When someone tugs the three silicone leads of a small motor, this part must stop the pull before it reaches the solder joints; 1,500 a year, indoors. The leads are 2.2 mm thick and run side by side over a flat floor, 6.6 mm wide together. On either side of them stands a 5 mm post, its top 1.8 mm above the floor, with a thread, 3.2 mm deep, for an M2 countersunk screw 5 mm long with a 4.5 mm head; the posts are 12.6 mm apart between centres. A cover closes the space 6.5 mm above the floor, and the housing wall is about 6 mm from the line of the posts.

A flat bar across both posts is enough. The posts set the grip: the leads are squeezed from 2.2 to 1.8 mm, or 18%, and the screws can't crush them further.

The bar is laser-cut from aluminium 6061 sheet, then drilled, countersunk and tumbled, which takes the sharp edge off the side that presses on the silicone.

It is 19 mm long and 6 mm wide with round ends. The width leaves 0.75 mm of metal on each side of the screw heads, and grips 6 mm of each lead. The 2.4 mm holes sit at the posts' 12.6 mm pitch.

The countersinks are about 1 mm deep, so the heads lie flush and about 0.95 mm of straight hole remains under them. The 5 mm screws reach 3 mm into the 3.2 mm of thread. The top of the bar lies 3.8 mm above the floor, well below the cover.

The bar is 2 mm thick because 6061 sheet is stocked in that thickness, and not in 1.9 mm. In 1.5 mm sheet the screws would need 3.5 mm of thread, more than the posts have.

The model, in FreeCAD:

```python
"""Lead clamp. The leads run under it, along y; z = 0 is its underside, on the posts' tops, 1.8 mm above the floor."""

import FreeCAD as App
import Part
from FreeCAD import Vector

CLAMP_L = 19
CLAMP_W = 6
CLAMP_T = 2  # stock sheet
CLAMP_PITCH = 12.6
CLAMP_HOLE_D = 2.4
CLAMP_SCREW_HEAD = 4.5

r = CLAMP_W / 2
x = CLAMP_L / 2 - r
outline = Part.Wire([
    Part.LineSegment(Vector(-x, -r, 0), Vector(x, -r, 0)).toShape(),
    Part.Arc(Vector(x, -r, 0), Vector(x + r, 0, 0), Vector(x, r, 0)).toShape(),
    Part.LineSegment(Vector(x, r, 0), Vector(-x, r, 0)).toShape(),
    Part.Arc(Vector(-x, r, 0), Vector(-x - r, 0, 0), Vector(-x, -r, 0)).toShape(),
])
clamp = Part.Face(outline).extrude(Vector(0, 0, CLAMP_T))

sink_depth = (CLAMP_SCREW_HEAD - CLAMP_HOLE_D) / 2  # 90 degree countersink
for hole_x in (-CLAMP_PITCH / 2, CLAMP_PITCH / 2):
    clamp = clamp.cut(Part.makeCylinder(CLAMP_HOLE_D / 2, CLAMP_T, Vector(hole_x, 0, 0)))
    clamp = clamp.cut(Part.makeCone(CLAMP_HOLE_D / 2, CLAMP_SCREW_HEAD / 2, sink_depth,
                                    Vector(hole_x, 0, CLAMP_T - sink_depth)))

result = clamp
Part.show(result)
```
